- Job: carries the piston's force out of a 25 mm air cylinder to the tooling. 20,000 a year.
- Datum: the piston's front face, z = 0, with z toward the tooling.
- Piston: 7 mm thick, 8 mm hole, countersunk to 10.5 mm over the rear 2 mm. The joint must be airtight and permanent, with nothing behind the piston.
- Guide collar: 12 mm bore, from z = 50.4 to 60.5 with the rod in. A lip seal in it, 11.5 mm inside when free, slides on over the front end at assembly.
- Body front: z = 61. The rod end stands 5 mm proud of it.
- Tooling: M6 stud, up to 12 mm deep. The rod is held by a 10 mm spanner meanwhile.
- Loads: 491 N push, 378 N pull, 10 N sideways at the tip with 55.4 mm outside the body.
- Clean, unoiled air, indoors.

The rod must slide through a seal for life without oil, so it is 304 stainless, turned from bright bar and ground to 11.95 mm: 0.05 mm of play in the collar. The side load bends it by only 10 × 56 / 168 = 3.3 MPa.

The piston sits against a shoulder on a 7.98 mm spigot, which leaves 0.02 mm for sealant. The spigot's end is bored 6 mm, so only a 1 mm lip has to be spun out into the countersink. That lip has 21.7 mm² of section, and 378 N gives 17 MPa. The flare ends flush with the piston.

The front end tapers at 30° to 10.1 mm, under the free seal's 11.5 mm. The 10 mm flats are 4.5 mm long and run out in 30° ramps, because a square step would catch the seal's lip as it slides on. The M6 thread is 12 mm deep in a 15 mm hole.

The part in CadQuery (millimetres):

```python
"""Rod."""

from math import radians, tan
import cadquery as cq

LEAD_IN = 0.3
SEAL_LEAD = 30  # degrees, on the edges that a cylinder seal passes
DRILL_POINT = 140
STROKE = 50
TRAVEL = STROKE + 0.4  # the stroke is 50 +1/0; the ring that holds the guide collar in the body has 0.1 of play, which brings this to the middle of that band
COLLAR_BACK = 10.6
PISTON_LENGTH = 7
ROD_NOMINAL, ROD_PLAY = 12, 0.05
ROD_D = ROD_NOMINAL - ROD_PLAY
ROD_PROUD = 5
ROD_FRONT = ROD_PROUD + COLLAR_BACK + TRAVEL
ROD_LEAD_LENGTH = 1.6
ROD_TIP_D = ROD_D - 2 * ROD_LEAD_LENGTH * tan(radians(SEAL_LEAD))
ROD_FLATS = 10
ROD_FLATS_LENGTH = 4.5
ROD_THREAD, ROD_PITCH = 6, 1  # M6 x 1 rod end
ROD_THREAD_DEPTH, ROD_HOLE_DEPTH = 12, 15
SPIGOT_D = 7.98
FLARE_D, FLARE_DEPTH = 10.5, 2
SPIGOT_HOLLOW_D, SPIGOT_HOLLOW_DEPTH = 6, 2.5  # the end is hollow, so that only a 1 mm lip is spun over into the piston


def half_section(*corners):
    """The half section of a round piece, from (diameter, z) corners."""
    return cq.Workplane("XZ").polyline([(d / 2, z) for d, z in corners]).close()


def point_length(d):
    """The length of a drill's point."""
    return d / 2 / tan(radians(DRILL_POINT / 2))


hollow = SPIGOT_HOLLOW_DEPTH - PISTON_LENGTH
flare_top = FLARE_DEPTH - PISTON_LENGTH
core = ROD_THREAD - ROD_PITCH
floor = ROD_FRONT - ROD_HOLE_DEPTH

rod = half_section(
    # The spigot's hollow end
    (0, hollow + point_length(SPIGOT_HOLLOW_D)),
    (SPIGOT_HOLLOW_D, hollow),
    (SPIGOT_HOLLOW_D, flare_top),
    (FLARE_D - SPIGOT_D + SPIGOT_HOLLOW_D, -PISTON_LENGTH),
    (FLARE_D, -PISTON_LENGTH),
    (SPIGOT_D, flare_top),
    (SPIGOT_D, 0),
    (ROD_D, 0),
    (ROD_D, ROD_FRONT - ROD_LEAD_LENGTH),
    (ROD_TIP_D, ROD_FRONT),
    # Female end
    (ROD_THREAD + 2 * LEAD_IN, ROD_FRONT),
    (ROD_THREAD, ROD_FRONT - LEAD_IN),
    (ROD_THREAD, ROD_FRONT - ROD_THREAD_DEPTH),
    (core, ROD_FRONT - ROD_THREAD_DEPTH),
    (core, floor),
    (0, floor - point_length(core)),
).revolve(360, (0, 0, 0), (0, 1, 0))

# Spanner flats, which run out in a ramp that lifts the rod seal's lip
flat, outside, flat_end = ROD_FLATS / 2, ROD_NOMINAL / 2, ROD_FRONT - ROD_FLATS_LENGTH
flat_cut = (
    cq.Workplane("YZ")
    .polyline([
        (flat, ROD_FRONT),
        (flat, flat_end),
        (outside, flat_end - (outside - flat) / tan(radians(SEAL_LEAD))),
        (outside, ROD_FRONT),
    ])
    .close()
    .extrude(outside, both=True)
)

result = rod.cut(flat_cut).cut(flat_cut.mirror("XZ"))
```
